- Frame of the reduction gear between a motor and the brush roller of a floor robot.
- Datum: the roller's axis, y up, z outward from the motor's mounting face.
- Motor behind z = 0, at y = 38.4: 10 mm nose, 1.7 mm high; two M2.5 threads at x = ±8.
- Gears above z = 2.3: output gear at y = 0, tip radius 12; double gear on a 2 mm pin at y = 19.2, tip radius 16; motor pinion, tip radius 4.4.
- The output gear's 11.9 mm journal runs in a bronze bush, 16 × 12 × 8 mm, from z = -6 to 2, and meets the roller at z = -7.2. There an 18 mm felt washer on the roller lies against the case.
- The brush housing offers a flat face at z = 0, a 19.9 mm bore at y = 0, and screw holes at x = ±19.5, y = 38.
- A flat cover, 2 mm thick, closes the case at z = 15.5. It holds the pin's other end, and a small bush that carries the output gear's outer end and stops it endways.
- The floor is 20 mm below the roller's axis; keep 4 mm clear of it.
- Jam torque at the roller 0.15 N m. Hair and grit outside.
- 60,000 a year.

Three gear axes have to keep their distances, so one PC-ABS moulding holds motor, pin and bush. The cup follows the gears with radii of 14.8, 18.9 and 15.5 mm. It has a 2 mm floor and walls of 1.8 mm at the rim. Its lowest point is 5 mm above the floor.

The bush sits in a boss that also centres the case in the housing's bore. Eight crush ribs grip the bush along its length. A full press bore would need a tighter tolerance, and would stretch a wall less than 2 mm thick. A 1.2 mm lip at the inner end stops the bush.

The pin is pressed into the floor, which grips less than 2 mm of it, so the cover has to steady its other end.

Two 2 mm ears take the screws to the housing. Three posts inside the wall take the cover's screws, placed round the motor's end where the gears leave room. They leave the cover free at the roller's end, 35 mm from the nearest screws. The felt washer, 1 mm thick, takes the roller's side push while it is new. Once it has worn to half that, the output gear passes the push on to the cover: with these three screws alone, 1 N would lift its edge there by about 0.4 mm and let hair in. So a fourth post, 5 mm wide, is run into the outside of the wall at x = -17.5, y = 2.

The push then acts 14 mm outside the line from the fourth screw to the one at x = 12.6, instead of 35 mm from the nearest screws, and the cover's far edge is 29 mm from that line instead of 49 mm. The lift falls to about 0.4 × 14/35 × 29/49 = 0.1 mm. That is still a hair's width, so two things are asked of the cover's designer: an ear over the fourth post, 5 mm wide with a 2.5 mm hole, and a lip that reaches 0.5 mm into the cup, broken at the three inner posts. The lip spans the gap and leaves hair no straight way in.

The model, in build123d:

```python
"""Drive case."""

from math import acos, atan2, cos, pi, radians, sin
from build123d import *

DRAFT = 0.6
GRIP, SLIP = 0.06, 0.1  # interference of a press fit; play of a slip fit
SMALL_PILOT_D = 1.75
SMALL_CLEAR_D = 2.5
FINE = 0.6
COARSE = 0.8
DRIVE_ROOM_Z = (2, 15.5)
ROLLER_TEETH = (12, 52, 20, 28)  # motor pinion and wheel in the fine module, pinion and output gear in the coarse one
DRIVE_PIN_Y = COARSE * (ROLLER_TEETH[2] + ROLLER_TEETH[3]) / 2
DRIVE_MOTOR_Y = DRIVE_PIN_Y + FINE * (ROLLER_TEETH[0] + ROLLER_TEETH[1]) / 2
DRIVE_ENDS = [(0, 0, 14.8), (0, DRIVE_PIN_Y, 18.9), (0, DRIVE_MOTOR_Y, 15.5)]
DRIVE_BOSS_D = 19.6
DRIVE_BOSS_Z = -7.2
DRIVE_BUSH = (16, 12, 8)
DRIVE_SCREWS, DRIVE_EARS = [(0, 49), (12.6, 34.5), (-12.6, 34.5)], [(19.5, 38), (-19.5, 38)]
DRIVE_END_SCREW = (-17.5, 2)  # outside the wall, it holds the cover down at the roller's end
ROLLER_MOTOR_PITCH = 16


def polar(r, angle):
    return r * cos(radians(angle)), r * sin(radians(angle))


def rect(x0, x1, y0, y1, r=0):
    with BuildSketch() as s:
        with Locations(((x0 + x1) / 2, (y0 + y1) / 2)):
            Rectangle(abs(x1 - x0), abs(y1 - y0))
        if r:
            fillet(s.vertices(), r)
    return s.sketch


def tile(at, length, width, angle=0, r=0):
    return Location((*at[:2], 0), angle) * rect(-length / 2, length / 2, -width / 2, width / 2, r)


def discs(places, d):
    with BuildSketch() as s:
        with Locations(*places):
            Circle(d / 2)
    return s.sketch


def hull(circles, grow=0):
    """A row of circles (x, y, r), joined by their outer tangents."""
    loop = [Vector(x, y) for x, y, _ in circles], [r + grow for *_, r in circles]
    centres, radii = (v + v[-2:0:-1] for v in loop)
    count, normals = len(centres), []
    for k in range(count):
        step = centres[(k + 1) % count] - centres[k]
        normals.append(atan2(step.Y, step.X) - acos((radii[k] - radii[(k + 1) % count]) / step.length))
    on = lambda k, a: centres[k % count] + Vector(cos(a), sin(a)) * radii[k % count]
    with BuildSketch() as s:
        with BuildLine():
            for k in range(count):
                before, after = normals[k - 1], normals[k]
                ThreePointArc(on(k, before), on(k, before + (after - before) % (2 * pi) / 2), on(k, after))
                Line(on(k, after), on(k + 1, after))
        make_face()
    return s.sketch


def prism(sketch, start, end, draft=DRAFT, plane=Plane.XY):
    """The sketch drawn out from start to end along the plane's normal; it narrows by the draft as it goes."""
    solids = []
    for face in sketch if isinstance(sketch, list) else sketch.faces():
        solid = Solid.extrude(Pos(0, 0, start) * face, (0, 0, end - start))
        if draft:
            sides = [f for f in solid.faces() if abs(f.normal_at().Z) < 0.5]
            solid = solid.draft(sides, Plane((0, 0, start), z_dir=(0, 0, end - start)), draft)
        solids.append(plane.location * solid)
    return solids


def pad(sketch, start, end, draft=DRAFT, plane=Plane.XY):
    add(prism(sketch, start, end, draft, plane))


def pocket(sketch, start, end, draft=DRAFT, plane=Plane.XY):
    add(prism(sketch, start, end, draft, plane), mode=Mode.SUBTRACT)


def rib(sketch, root, tip, plane=Plane.XY):
    """The sketch is the size at the tip; the rib thickens toward its root."""
    pad(sketch, tip, root, -DRAFT, plane)


def holes(places, d, mouth, end, draft=0, plane=Plane.XY):
    pocket([discs([p], d).face() for p in places], mouth, end, draft, plane)


def lead_in(at, d, mouth, way, size=0.5):
    """The chamfer at the mouth of a bore that runs on up (1) or down (-1)."""
    holes([at], d + 2 * size, mouth, mouth + way * (size + 0.2), 45)


z0, z1 = DRIVE_ROOM_Z
with BuildPart() as p:
    rib(hull(DRIVE_ENDS), 0, z1)
    rib(tile((DRIVE_END_SCREW[0] + 1.5, DRIVE_END_SCREW[1]), 8, 5, r=2.4), 0, z1)  # the pocket trims this post flush with the wall's inside
    pad([tile((x * 0.9, y), 10, 6, r=2.5).face() for x, y in DRIVE_EARS], 0, z0, 0)
    pocket(hull(DRIVE_ENDS, -1.8), z1, z0)
    lugs = [tile((x * 1.06, y + (0 if x else 1.2)), *((6.2, 4.6) if x else (4.6, 7)), r=2.2).face() for x, y in DRIVE_SCREWS]
    add([b & prism(hull(DRIVE_ENDS, -1), 0, z1, 0)[0] for b in prism(lugs, z1, z0 - 1, -DRAFT)])
    holes([*DRIVE_SCREWS, DRIVE_END_SCREW], SMALL_PILOT_D, z1, z0 + 2, DRAFT)
    holes(DRIVE_EARS, SMALL_CLEAR_D, -1, z0 + 0.01)
    # Seat of the output gear's bush, which eight crush ribs grip along its whole length; the roller's felt washer shuts its mouth
    pad(discs([(0, 0)], DRIVE_BOSS_D), 1, DRIVE_BOSS_Z)
    seat, rib_r = z0 - DRIVE_BUSH[2], (DRIVE_BUSH[0] - GRIP) / 2
    holes([(0, 0)], DRIVE_BUSH[0] + 0.4, z0, seat, DRAFT)
    pad([tile(polar(rib_r + 0.5, a), 1, 1.2, a).face() for a in range(0, 360, 45)], z0 - 0.5, seat, -DRAFT)
    lead_in((0, 0), 2 * rib_r, z0 - 0.5, -1, 0.2)
    holes([(0, 0)], DRIVE_BUSH[1] + 0.6, DRIVE_BOSS_Z - 1, z0)
    holes([(0, DRIVE_MOTOR_Y)], 10 + SLIP, -1, z0 + 1)
    holes([(way * ROLLER_MOTOR_PITCH / 2, DRIVE_MOTOR_Y) for way in (1, -1)], 2.8, -1, z0 + 1)
    holes([(0, DRIVE_PIN_Y)], 2 - GRIP, z1, -1)

result = p.part
```
